- Holds a susceptor's tubular stem in the half bore of a lift carriage. The stem pulls out of it, downward, with up to 150 N under vacuum, and must not slip.
- Datum: centre of the stem's upper end, z up, y away from the carriage.
- Stem: 9.525 mm outside. Electrical leads come out of its end and turn sideways above z 6.
- Carriage: a flat face at y -0.2, 32 mm wide, from z -36.5 to 6, with M4 threads at x ±12, z -29.5 and -1.
- A 9.5 mm lead screw runs parallel to the stem at y 19.7, so its surface begins at y 14.9.
- Fitters remove this part at service.
- 300 a year, in a cleanroom at up to 60 °C.

Friction alone has to hold the stem, so this is a cap drawn on by four M4 screws. At 0.7 N m each gives about 0.7 / (0.2 × 0.004) = 875 N. With friction of 0.15 on both halves the grip is 4 × 875 × 0.15 × 2 = 1.05 kN, seven times the pull.

The groove has the stem's diameter, but its axis lies 0.2 mm outside the cap's face. With the same 0.2 mm on the carriage, a 0.4 mm gap stays open, so the screws squeeze the tube and not the two faces.

At worst the screws bend the cap with 1750 × 12 = 21 N m. Behind the groove 5.2 mm is left over a length of 42.5 mm, which gives about 110 MPa; 6061-T6 yields at 276 MPa. The cap is 9.8 mm thick and ends well short of the lead screw. The groove's upper mouth is rounded out for the leads. It is milled, tumbled and black anodised.

The model, in build123d:

```python
"""Stem clamp. The brief's datum, the centre of the stem's upper end, lies at (-34.5, 77.3, 78) here; the axes point the same way."""

from build123d import *

PX = (1, 0, 0)
PY = (0, 1, 0)
PZ = (0, 0, 1)
CLEAR = {2.5: 2.9, 3: 3.4, 4: 4.5, 5: 5.5}
AXIS_X = -34.5
STEM_Y = 77.3
STEM_D = 9.525  # mate: hollow bellows stem, 3/8 inch tube
CARRIAGE_W = 32
SPLIT_Y = STEM_Y - 0.2
CARRIAGE_SIDE = AXIS_X + CARRIAGE_W / 2
CLAMP_Z, CLAMP_T, MOUTH_D = (41.5, 84), 9.8, 12
STEM_SCREWS = [(AXIS_X + dx, z) for dx in (-12, 12) for z in (48.5, 77)]
STEM_SEAT_Y = 84.6
ON_FLOOR = (Align.CENTER, Align.CENTER, Align.MIN)


def at(point, way=PZ, turn=0):
    """A place at the point, with its z axis along the way."""
    return Plane(point, x_dir=PY if way[0] else PX, z_dir=way).location * Rot(0, 0, turn)


def block(xs, ys, zs, mode=Mode.ADD):
    with Locations((sum(xs) / 2, sum(ys) / 2, sum(zs) / 2)):
        Box(*(abs(b - a) for a, b in (xs, ys, zs)), mode=mode)


def bore(mouths, way, d, depth, mode=Mode.SUBTRACT):
    with Locations(*[at(mouth, way) for mouth in mouths]):
        Cylinder(d / 2, depth, align=ON_FLOOR, mode=mode)


CLAMP_AXIS_Y = 2 * SPLIT_Y - STEM_Y  # drawn shut, 0.4 under the stem; 0.7 N m on each screw grips the stem with 1000 N

with BuildPart() as clamp:
    block((CARRIAGE_SIDE - CARRIAGE_W, CARRIAGE_SIDE), (SPLIT_Y, SPLIT_Y + CLAMP_T), CLAMP_Z)
    bore([(AXIS_X, CLAMP_AXIS_Y, CLAMP_Z[0])], PZ, STEM_D, CLAMP_Z[1] - CLAMP_Z[0])
    with Locations((AXIS_X, CLAMP_AXIS_Y, CLAMP_Z[1])):
        Sphere(MOUTH_D / 2, mode=Mode.SUBTRACT)
    bore([(x, SPLIT_Y, z) for x, z in STEM_SCREWS], PY, CLEAR[4], CLAMP_T)
    with BuildSketch(Plane.XZ.offset(-STEM_SEAT_Y)):  # screw seats, open to the sides
        with Locations(*[(x + (4 if x > AXIS_X else -4), z) for x, z in STEM_SCREWS]):
            SlotCenterToCenter(8, 7.6)
    extrude(amount=-CLAMP_T, mode=Mode.SUBTRACT)

result = clamp.part
```
